Under the objective of an inverted microscope, a level beam 16 mm across arrives from the rear, 69 mm above the base plate, and must be turned straight up. Design the support for the mirror that does this, a front-surface glass 25 mm wide, 30 mm long and 3 mm thick; 600 a year. Measured from the objective's axis, two 3 mm dowels stand 6 mm out of the 8 mm base plate, 9 mm ahead and 9 mm behind, the filter cubes' tray slides past 22 mm behind, the objective turret's motor moves 19 mm ahead, and the turret itself comes down to 80.5 mm above the base.

The mirror's front face, not its back, must cross the objective's axis at 69 mm. The 45 degree seat therefore lies 3 x 1.414 = 4.2 mm lower, at 64.8 mm.

A post 26 mm square carries the whole glass and leaves 6 mm to the turret's motor and 9 mm to the cubes' tray. Its top edge is 77.8 mm high, 2.7 mm under the lowered turret. It is sawn from aluminium 6061-T6 bar at 45 degrees, so little is left to mill, and is anodised black to swallow stray light.

The glass rests on a lip at the seat's lower end, which sets its place while the glue hardens. The lip is 1.5 mm high, half the glass's thickness, so it cannot shade the mirror.

Dowel holes of 3.02 mm, 18 mm apart, keep the post from turning by more than about 0.02 / 18 = 1.1 mrad. Two M4 threads in the foot, 7 mm either side of the axis, hold it down from below.

CAD program (CadQuery, mm):

```python
"""Mirror pillar."""

import math
import cadquery as cq

PITCH = 0.7
BASE_Z = 30
BASE_T = 8
BASE_TOP = BASE_Z + BASE_T
DOWEL_SLIP = 3.02
BEAM_Z = 107  # the level beam through the cubes
PILLAR_W, MIRROR_T, MIRROR_L, MIRROR_LIP = 26, 3, 30, 1.5
PILLAR_H = BEAM_Z - BASE_TOP - MIRROR_T * math.sqrt(2)
DOWELS = [(0, -9), (0, 9)]
SCREW_D, SCREW_L = 4, 16
SCREWS = [(-7, 0), (7, 0)]

half = PILLAR_W / 2
lip_y = MIRROR_L / 2 / math.sqrt(2)
lip_rise = MIRROR_LIP / math.sqrt(2)
thread_depth = SCREW_L + math.ceil(2 * PITCH) - BASE_T

# the mirror stands on a lip
part = (
    cq.Workplane("YZ")
    .polyline([
        (-half, 0),
        (half, 0),
        (half, PILLAR_H - half + 2 * lip_rise),
        (lip_y + lip_rise, PILLAR_H - lip_y + lip_rise),
        (lip_y, PILLAR_H - lip_y),
        (-half, PILLAR_H + half),
    ])
    .close()
    .extrude(half, both=True)
)

screw_holes = cq.Workplane("XY").pushPoints(SCREWS).circle(SCREW_D / 2).extrude(thread_depth)
dowel_holes = cq.Workplane("XY").pushPoints(DOWELS).circle(DOWEL_SLIP / 2).extrude(7.5)

result = part.cut(screw_holes).cut(dowel_holes)
```
